The hull of a 100 kg drone is open on top for its batteries, payload and fuel tank, and this part closes it. Measured aft from the nose and up from the floor, the opening's seam starts on the crown at y 200, z 633, falls to z 549 at y 1010 and meets the crown again at y 1665, z 700. The hull is up to 354 mm wide, its crown reaches z 753, and the outer surface must run on smoothly. Eight latches hold it, at y 200 and 1665 on top and at y 410, 1010 and 1495 on each side; each keeper has two 3 mm rivets, 9 mm apart and 11 mm from the seam. A sponge strip, 8 mm wide, 3 mm thick and 3.2 m long, seals against rain: it lies on the hull's sill just inside the rim, glued to the cover by its 3 mm edge, and the latches are to squeeze it by 0.9 mm. Air suction is about 300 N at 160 km/h, petrol may splash it, and the hull doesn't rely on it for strength. Make 50 a year.

The cover only has to keep its shape, keep rain out and stay on: 300 N over eight latches is under 40 N each. The squeezed strip pushes harder than the air: 8 x 3200 mm at about 0.03 MPa is 770 N, or 96 N a latch. Together that is about 135 N, or 16 MPa where a keeper's two rivets bear on a 1.4 mm wall, and PET yields at about 50 MPa. That allows a plain plastic shell.

The surface curves both ways, so I vacuum-form it in a female mould, which gives the outside face its accuracy. The sides lean inward from seam to crown, so the part leaves the mould without undercuts. PET is chosen because petrol doesn't attack it. The wall is 1.4 mm on average. At y 1010 the sheet stretches from 322 mm across to 568 mm round the section, so it starts 2.5 mm thick, and it ends thinnest at the crown, which touches the mould last.

After forming, a router trims the rim 0.25 mm clear of the seam line, so that the cover can seat on its seal and not on the hull's edge. Sixteen 3.1 mm holes, drilled square to the local surface, take the keepers' rivets. There are no ribs, and no flange but the strip's ledge: the curvature stiffens the middle, and the latches hold the rim down.

The wall alone would grip only the sponge strip's 3 mm edge, so the strip would bend up instead of being squeezed by 0.9 mm, and rain could get past it. So an angle of 1 mm PET, bent hot in lengths that butt, is bonded round the inside of the rim. Its ledge reaches 8 mm in, square to the wall, and presses the strip down from 2.1 mm above the sill; its upstand, which takes the glue, ends 5 mm above the ledge's underside. This stays clear of the side keepers' rivets, but at y 200, where crown and sill meet at about 42°, it would reach 12 mm from the seam and cover the rivet holes, so it is notched round the rivets of both top keepers. The notches are 16 mm wide and start 8 mm from the seam, which still leaves over 4 mm of ledge on the strip.

CAD program (CadQuery, mm):

```python
"""Top cover."""

import math
import cadquery as cq

PORT, STARBOARD = 1, -1
SIDES = (PORT, STARBOARD)
BODY_WALL = 1.4
BODY = [(0, 0, 488, 488), (30, 73, 428, 537), (100, 120, 396, 583), (200, 148, 382, 633), (400, 170, 373, 700), (700, 177, 367, 745),
        (1000, 169, 365, 753), (1400, 153, 363, 728), (1800, 137, 365, 684), (2200, 116, 381, 647), (2500, 90, 406, 624), (2735, 64, 430, 607)]
BODY_END, BODY_FULL = BODY[-1][0], (2.3, 2.5)  # how full the section is above and below its widest line
SILL = [(140, 655), (200, 633), (300, 599), (415, 578), (700, 553), (1010, 549), (1300, 560), (1495, 585), (1590, 630), (1665, 700), (1700, 745)]  # the cover's seam: y, z
COVER_GAP = 0.25
SIDE_LATCHES, TOP_LATCHES = (410, 1010, 1495), (200, 1665)
LATCH_RIVETS = (-13, 11)
RIVET_ROW = 4.5
RIVET_HOLE = 3.1
SEAL, SEAL_SQUEEZE = (8, 3), 0.9  # the sponge strip: width and thickness; the latches press it so far onto the sill
LEDGE_SHEET, LEDGE_UPSTAND, LEDGE_NOTCH = 1, 5, (10, 16, 24)  # the angle over the strip: thickness, height, and its notches round the top keepers' rivets
FRONT = dict(point=(520, 298, 473), incidence=5, slope=-3.4)
REAR = dict(point=(330, 2003, 527), incidence=3.5, slope=0.55)


def blend(rows, at):
    """The row at a value of the first column, on smooth curves that never overshoot the rows."""
    k = min(max(sum(r[0] <= at for r in rows) - 1, 0), len(rows) - 2)
    rate = lambda i, c: (rows[i + 1][c] - rows[i][c]) / (rows[i + 1][0] - rows[i][0])

    def slope(i, c):
        p, q = rate(max(i - 1, 0), c), rate(min(i, len(rows) - 2), c)
        return 2 * p * q / (p + q) if p * q > 0 else 0

    a, b = rows[k], rows[k + 1]
    h = b[0] - a[0]
    t = (at - a[0]) / h
    return [(1 + 2 * t) * (1 - t) ** 2 * a[c] + t * (1 - t) ** 2 * h * slope(k, c) + t * t * (3 - 2 * t) * b[c] + t * t * (t - 1) * h * slope(k + 1, c) for c in range(1, len(a))]


def steps(a, b, count):
    return [a + (b - a) * k / count for k in range(count + 1)]


def tan(degrees):
    return math.tan(math.radians(degrees))


def nosed(rows, y):
    """A station of a body with a round nose."""
    return blend([(math.sqrt(r[0] - rows[0][0]), *r[1:]) for r in rows], math.sqrt(max(y - rows[0][0], 0)))


def chord_z(wing, x, y):
    x0, y0, z0 = wing["point"]
    return z0 + (x - x0) * tan(wing["slope"]) - (y - y0) * tan(wing["incidence"])


WIDEST = [(0, BODY[0][2]), *((y, chord_z(FRONT, FRONT["point"][0], y)) for y in (150, 250, 600, 800)), (980, 421), (1150, 441), (1400, 481), (1750, 522),
          *((y, chord_z(REAR, REAR["point"][0], y)) for y in (1930, 1990, 2490, 2530)), (BODY_END, 506)]


def widest(y):
    return blend(WIDEST, y)[0]


def oval(half, low, mid, high, full, count):
    """Points (x, z) at even steps round a rounded section, from the keel up the port side. full: its exponents above and below mid."""
    fine = []
    for a in steps(-math.pi / 2, math.pi / 2, 360):
        n, reach = (full[0], high - mid) if a > 0 else (full[1], mid - low)
        r = (abs(math.cos(a)) ** n + abs(math.sin(a)) ** n) ** (-1 / n)
        fine.append((half * abs(r * math.cos(a)), mid + reach * r * math.sin(a)))
    run = [0]
    for a, b in zip(fine, fine[1:]):
        run.append(run[-1] + math.dist(a, b))
    side = []
    for s in steps(0, run[-1], count // 2):
        i = min(sum(r <= s for r in run) - 1, len(fine) - 2)
        side.append([p + (q - p) * (s - run[i]) / (run[i + 1] - run[i]) for p, q in zip(fine[i], fine[i + 1])])
    return side + [(-x, z) for x, z in side[-2:0:-1]]


def sunk(ring, at, wall):
    """The points of ring(at), moved into the body by wall, square to its surface."""
    here = ring(at)
    if not wall:
        return here
    ahead, n = ring(at + 1e-3), len(here)
    middle, normals = sum(here, cq.Vector()) * (1 / n), []
    for k, p in enumerate(here):
        before, after = here[k - 1], here[(k + 1) % n]
        along = (p - before).normalized() + (after - p).normalized()
        normals.append(along.cross(ahead[k] - p).normalized())
    inward = math.copysign(wall, sum(v.dot(middle - p) for v, p in zip(normals, here)))
    return [p + v * inward for p, v in zip(here, normals)]


def hoop(points):
    return cq.Wire.assembleEdges([cq.Edge.makeSpline(points, periodic=True, parameters=list(range(len(points) + 1)))])


def spindle(ring, stations, breaks, wall, past=0):
    """A smooth solid along y through closed rings, lofted from break to break; with wall, the room inside it, which runs on past its tail."""
    rings = [sunk(ring, y, wall) for y in stations]
    for k, shift in ((0, 0), (-1, past)):
        y = sum(p.y for p in rings[k]) / len(rings[k]) + shift
        rings[k] = [cq.Vector(p.x, y, p.z) for p in rings[k]]
    hoops, ends = [hoop(r) for r in rings], [0, *map(stations.index, breaks), len(rings)]
    skin = [face for a, b in zip(ends, ends[1:]) for face in cq.Solid.makeLoft(hoops[a:b + 1]).Faces() if face.geomType() != "PLANE"]
    caps = [cq.Face.makeFromWires(hoops[0]), cq.Face.makeFromWires(hoops[-1])]
    return cq.Solid.makeSolid(cq.Shell.makeShell([*skin, *caps])).fix()


def body_ring(y):
    half, keel, crown = nosed(BODY, y)
    return [cq.Vector(x, y, z) for x, z in oval(half, keel, widest(y), crown, BODY_FULL, 48)]


def body(wall=0):
    stations = [*(round(r * r, 1) for r in steps(0.7, math.sqrt(120), 14)), 140, 172, 222, 280, *steps(350, BODY_END + 10, 30)]
    return spindle(body_ring, stations, [120], wall, past=wall)


hull = body()


def flip(v):
    return cq.Vector(-v.x, v.y, v.z)


def both(place):
    """A place to port and its counterpart to starboard."""
    return [place, cq.Plane(flip(place.origin), flip(place.xDir), flip(place.zDir))]


def sill(y):
    return blend(SILL, y)[0]


def sill_line(lift):
    line = [(y, sill(y), math.atan(sill(y + 0.5) - sill(y - 0.5))) for y in steps(SILL[0][0] + 1, SILL[-1][0] - 1, 64)]
    return [(y - lift * math.sin(a), z + lift * math.cos(a)) for y, z, a in line]


def over_sill(lift):
    line = sill_line(lift)
    return (
        cq.Workplane("YZ", origin=(-300, 0, 0))
        .spline(line)
        .lineTo(line[-1][0], 900)
        .lineTo(line[0][0], 900)
        .close()
        .extrude(600)
    )


def skin_point(start, direction):
    """Where a ray from inside the fuselage meets its skin, and the outward normal there."""
    ray = cq.Edge.makeLine(start, start + direction * 400)
    at = max((v.Center() for v in ray.intersect(hull).Vertices()), key=lambda p: p.dot(direction))
    skin = min(hull.Faces(), key=lambda face: face.distance(cq.Vertex.makeVertex(*at.toTuple())))
    return at, skin.normalAt(at)


def surface_point(y, z=None):
    """A point of the fuselage's skin and its outward normal: on the port flank at height z, else on the crown."""
    if z is None:
        return skin_point(cq.Vector(0, y, widest(y)), cq.Vector(0, 0, 1))
    return skin_point(cq.Vector(0, y, z), cq.Vector(1, 0, 0))


def latch_places():
    """On the cover's seam; x points from the hull to the cover."""
    places = []
    for y, way in zip(TOP_LATCHES, (1, -1)):
        seam = min(steps(y - 15, y + 15, 120), key=lambda at: abs(sill(at) - nosed(BODY, at)[2]))
        at, normal = surface_point(seam)
        places.append(cq.Plane(at, cq.Vector(0, normal.z, -normal.y) * way, normal))
    for y in SIDE_LATCHES:
        at, normal = surface_point(y, sill(y))
        up = cq.Vector(0, 1, sill(y + 0.5) - sill(y - 0.5)).cross(normal)
        places += both(cq.Plane(at, up * math.copysign(1, up.z), normal))
    return places


def latch_seats(on_cover):
    """Flat on the skin, between the two rivets of each latch (0) or keeper (1)."""
    seats = []
    for seam in latch_places():
        start = seam.toWorldCoords((LATCH_RIVETS[on_cover], 0, -20))
        at, normal = skin_point(start, seam.zDir)
        seats.append(cq.Plane(at, seam.yDir.cross(normal), normal))
    return seats


keeper_seats = latch_seats(1)

# a bonded angle. It is drawn half a wall deep into the cover, so that the two are one solid
under = SEAL[1] - SEAL_SQUEEZE
ledge = (
    cq.Workplane(obj=body(BODY_WALL / 2))
    .intersect(over_sill(under))
    .cut(over_sill(under + LEDGE_UPSTAND))
    .cut(body(BODY_WALL + SEAL[0]))
    .cut(cq.Workplane(obj=body(BODY_WALL + LEDGE_SHEET)).intersect(over_sill(under + LEDGE_SHEET)))
)
for seat in keeper_seats[:2]:  # open toward the middle of the cover
    ledge = ledge.cut(cq.Workplane(seat).center(2, 0).box(*LEDGE_NOTCH))

cover = (
    cq.Workplane(obj=hull)
    .cut(body(BODY_WALL))
    .intersect(over_sill(COVER_GAP))
    .union(ledge)
)
for seat in keeper_seats:
    cover = cover.cut(cq.Workplane(seat).pushPoints([(0, s * RIVET_ROW) for s in SIDES]).cylinder(8, RIVET_HOLE / 2))

result = cover
```
